Please draw the lower half of the housing round a drone's motor mount. It keeps spray and knocks off the mount and leads. Datum: x outward along the arm from the rotor shaft, z up from the tube's axis.

The upper half meets it at z = 0, where the outline runs from x = -77 to 86 and y = ±55. Its three screw bosses end at z = 22, at (-36, ±36.5) and (53, 0), for 3.5 mm screws from below. The mount's flat underside lies at z = -25.5, with M4 threads at (±13, ±18) and a 24 mm lead hole at x = -2. On some arms a flange 56 across hangs from those threads, under your part. A controller 66 wide, with its underside at z = -48, reaches in to x = -50. An M5 bolt crosses the mount at x = -28, z = 0, with its head (3 mm key) at y = -21.5 and its 8 mm lock nut at y = 21.5; both must stay reachable from the sides. 80,000 a year.

A tough shell in this quantity is a moulding, and glass-filled nylon takes knocks and the clamping of screws. It is a tub with 2.5 mm walls, thickening to 3.5 mm at the foot of the sloping toe, 58 mm deep, drawn straight down. Two 5 mm holes at (0, ±39) drain its floor; without them, liquid that gets in would stand 7 mm deep, up to the controller's notch.

The mount lies well above the tub's floor, so a round well 61 mm wide rises to meet it. Its 2.5 mm top is clamped against the mount by the four M4 screws. The 56 mm flange fits inside the well, so one guard serves every arm. A 26 mm hole passes the leads. On the arms without a flange it stands open to spray from below, so the arm's designer is asked for a 2 mm cover there, 56 mm across. It fits inside the well, under the same four M4 screws, which are then 2 mm longer.

Three narrow wells carry the small screws up to z = 22. Their heads bear 2.5 mm below that, so short screws reach the upper half's bosses.

The inner end is notched for the controller, with 0.5 mm to spare below it and at least 0.4 mm at each side. The notch's flanks lean 3 degrees, because mould steel shuts on steel there and would otherwise scrape. Half-round windows in the rim face the bolt's head and nut. A 3 mm key reaches the head. For the nut, an 8 mm nut driver, about 11 mm across, needs 5.5 mm beside the bolt's axis. Narrow wells at (-36, ±36.5) would leave it 2.1 mm, so the two inner ones stand at (-40, ±36), which leaves 6.1 mm. The upper half's designer is asked to move its two inner bosses there from (-36, ±36.5); the halves don't screw together otherwise. Further out, the wells would run into the side walls at the floor. The notch ends at x = -47 at the rim, 1.1 mm short of them.

The model, in build123d:

```python
"""Lower guard."""

import functools
from math import radians, tan
from build123d import *

ADD = Mode.ADD
CUT = Mode.SUBTRACT
SIDES = (-1, 1)  # right, left
WALL = 2.5
COVE, RIB_ROOT, SHUT_OFF = WALL / 2, 0.6, 3  # their inside radii between walls and under ribs; the lean where steel shuts on steel
CLEAR = {3: 3.4, 3.5: 3.9, 4: 4.5, 5: 5.5}  # ISO 273 medium
MOUNT_TOP = 25.5
MOUNT_BOLT_X = 28
STALK_SCREWS = [(x, y) for x in (-13, 13) for y in (-18, 18)]
DROP_D, DROP_X = 24, -2  # the mount's lead hole; on some arms a stalk hangs below it by the 56 mm flange
GUARD_FLOOR, GUARD_TOP, GUARD_HALF = -58, 39, 55
GUARD_SCREWS, GUARD_BOSS, GUARD_WELL = [(-40, -36), (-40, 36), (53, 0)], 22, 61  # the inner two leave room for a driver on the mount's nut
DRAIN_D, DRAINS = 5, [(0, -39), (0, 39)]
GUARD_LOWER = [(GUARD_FLOOR, -72, 42, 47), (-28, -76, 85, GUARD_HALF - 0.5), (0, -77, 86, GUARD_HALF)]  # z, inner end, tip, half width
GUARD_UPPER = [GUARD_LOWER[-1], (24, -75, 68, GUARD_HALF - 0.3), (GUARD_TOP, -60, 53, 52)]
ESC_W = 66
ESC_FLOOR = -45
ESC_WALL = 3
STALK_TOP = -MOUNT_TOP - WALL
ALONG_Y = Plane((0, 0, 0), (1, 0, 0), (0, -1, 0))


def outline(corners, r=0, inset=0):
    """A polygon with rounded corners, drawn smaller by inset."""
    corners = list(corners)
    if sum(a[0] * b[1] - a[1] * b[0] for a, b in zip(corners, corners[1:] + corners[:1])) < 0:
        corners.reverse()
    if inset:
        old = [Vector(c) for c in corners]
        inward = [Vector(0, 0, 1).cross(b - a).normalized() for a, b in zip(old, old[1:] + old[:1])]
        corners = [c + (inward[k - 1] + inward[k]) * (inset / (1 + inward[k - 1].dot(inward[k]))) for k, c in enumerate(old)]
    with BuildSketch() as shape:
        Polygon(*corners, align=None)
        if r:
            fillet(shape.vertices(), r - inset)
    return shape.sketch


def oblong(x0, x1, y0, y1, r=0, inset=0):
    return outline([(x0, y0), (x1, y0), (x1, y1), (x0, y1)], r, inset)


def both_sides(half):
    return list(half) + [(x, -y) for x, y in reversed(half)]


def prism(sketch, z0, z1, draft=0, on=Plane.XY, mode=ADD):
    """Extrudes a sketch from z0 to z1, narrowing by the draft."""
    solid = extrude(sketch, amount=abs(z1 - z0), taper=draft, mode=Mode.PRIVATE)
    add((solid if z1 > z0 else solid.mirror(Plane.XY)).moved(on.offset(z0).location), mode=mode)


def turned(profile, at=((0, 0),), on=Plane.XY, mode=ADD, r=0):
    """Revolves a profile of (radius, z) about each place."""
    solid = revolve(Plane.XZ * outline(profile, r), Axis.Z, mode=Mode.PRIVATE)
    add([solid.moved(on.location * Pos(x, y, 0)) for x, y in at], mode=mode)


def post(d, z0, z1, draft=0, at=((0, 0),), on=Plane.XY, mode=ADD):
    """Round bosses or holes, d across at z0 and narrowing by the draft."""
    turned([(0, z0), (d / 2, z0), (d / 2 - abs(z1 - z0) * tan(radians(draft)), z1), (0, z1)], at, on, mode)


def lofted(sections, mode=ADD):
    loft([s.face() for s in sections], ruled=True, mode=mode)


def skin(rows, r, inset=0, on=Plane.XY):
    """A cover's outside, or what lies inset within it, lofted through rows of (height, corners) from its shut end to its rim."""
    inward = inset if rows[1][0] > rows[0][0] else -inset
    (z0, first), (z1, second) = rows[:2]
    knee = 0.4 * inward
    levels = [(z0 + inward, first, 0.6 * inset), (z1 + knee * (len(rows) > 2), second, inset), *((z, corners, inset) for z, corners in rows[2:])]
    if len(rows) == 2 or abs(first[0][0] - second[0][0]) < abs(z1 - z0) / 2:
        levels[0] = (z0 + inward, first, inset)
    with BuildPart() as body:
        lofted([on.offset(z) * outline(corners, r, less) for z, corners, less in levels])
    return body.part


def roots(piece, axis, at):
    """The edges round all that stands on the piece's floor, which lies there along the axis."""
    floor = piece.faces().filter_by(axis).filter_by_position(axis, at - 0.01, at + 0.01)
    return ShapeList(edge for face in floor for wire in face.inner_wires() for edge in wire.edges())


def creases(piece, hollow=True):
    """The edges where faces meet in a sharp inside corner, or else in a sharp outside one."""
    beside = {}
    for face in piece.faces():
        for edge in face.edges():
            beside.setdefault(edge, []).append(face)

    def is_crease(edge):
        middle = edge @ 0.5
        first, second = (beside[edge][k].normal_at(middle) for k in (0, -1))
        return first.get_angle(second) > 12 and piece.is_inside(middle + (first - second) * 0.1) == hollow

    return piece.edges().filter_by(is_crease)


def coved(room, axis, level, r=COVE):
    """A cover's room, with one ring of its edges rounded, counted along the axis."""
    return room.fillet(r, room.edges().group_by(axis)[level])


@functools.cache
def guard_body(upper, inset=0):
    def plan(inner, tip, half):
        return both_sides([(inner, half - 13), (-42, half), (8, half), (8 + 0.66 * (tip - 8), 0.74 * half), (tip, 0.26 * half)])
    return skin([(z, plan(*row)) for z, *row in (GUARD_UPPER[::-1] if upper else GUARD_LOWER)], 16, inset)


def guard_room(upper=False):
    room = guard_body(upper, WALL)
    return coved(room, Axis.Z, -1) if upper else coved(coved(room, Axis.Z, 2), Axis.Z, 0)


def guard_wells(grown):
    """Wells in the lower guard: one that bears on the motor mount, and three for the screws."""
    with BuildPart() as wells:
        post(GUARD_WELL + 2 * grown, GUARD_FLOOR, STALK_TOP + grown, 2)
        fillet(wells.edges().group_by(Axis.Z)[-1], COVE + grown)
        post(9 + 1.6 * grown, GUARD_FLOOR, GUARD_BOSS - WALL + grown, 0.6, GUARD_SCREWS)
    return wells.part


def controller_notch():
    with BuildPart() as notch:
        prism(oblong(-100, -47, -ESC_W / 2 - 3, ESC_W / 2 + 3), 1, ESC_FLOOR - ESC_WALL - 0.5, SHUT_OFF)  # ends short of the inner wells
    return notch.part


def bolt_window():
    """On the guard's seam, over the inner bolt of the motor mount."""
    with BuildPart() as window:
        for k in SIDES:
            post(12, k * (GUARD_HALF - 6), k * (GUARD_HALF + 2), at=[(-MOUNT_BOLT_X, 0)], on=ALONG_Y)
    return window.part


with BuildPart() as guard:
    add(guard_body(False))
    add(guard_room(), mode=CUT)
    add(guard_wells(WALL) & (guard_body(False, WALL / 2) + guard_body(True)))
    fillet(roots(guard, Axis.Z, GUARD_FLOOR + WALL).sort_by(SortBy.LENGTH)[-1], COVE)
    fillet(creases(guard.part).group_by(Axis.Z)[0], RIB_ROOT)
    add(guard_wells(0), mode=CUT)
    add([controller_notch(), bolt_window()], mode=CUT)
    post(DROP_D + 2, -30, 0, at=[(DROP_X, 0)], mode=CUT)
    post(CLEAR[4], -30, -20, at=STALK_SCREWS, mode=CUT)
    post(CLEAR[3.5], 0, GUARD_BOSS, at=GUARD_SCREWS, mode=CUT)
    post(DRAIN_D, GUARD_FLOOR, GUARD_FLOOR + 3, at=DRAINS, mode=CUT)

result = guard.part
```
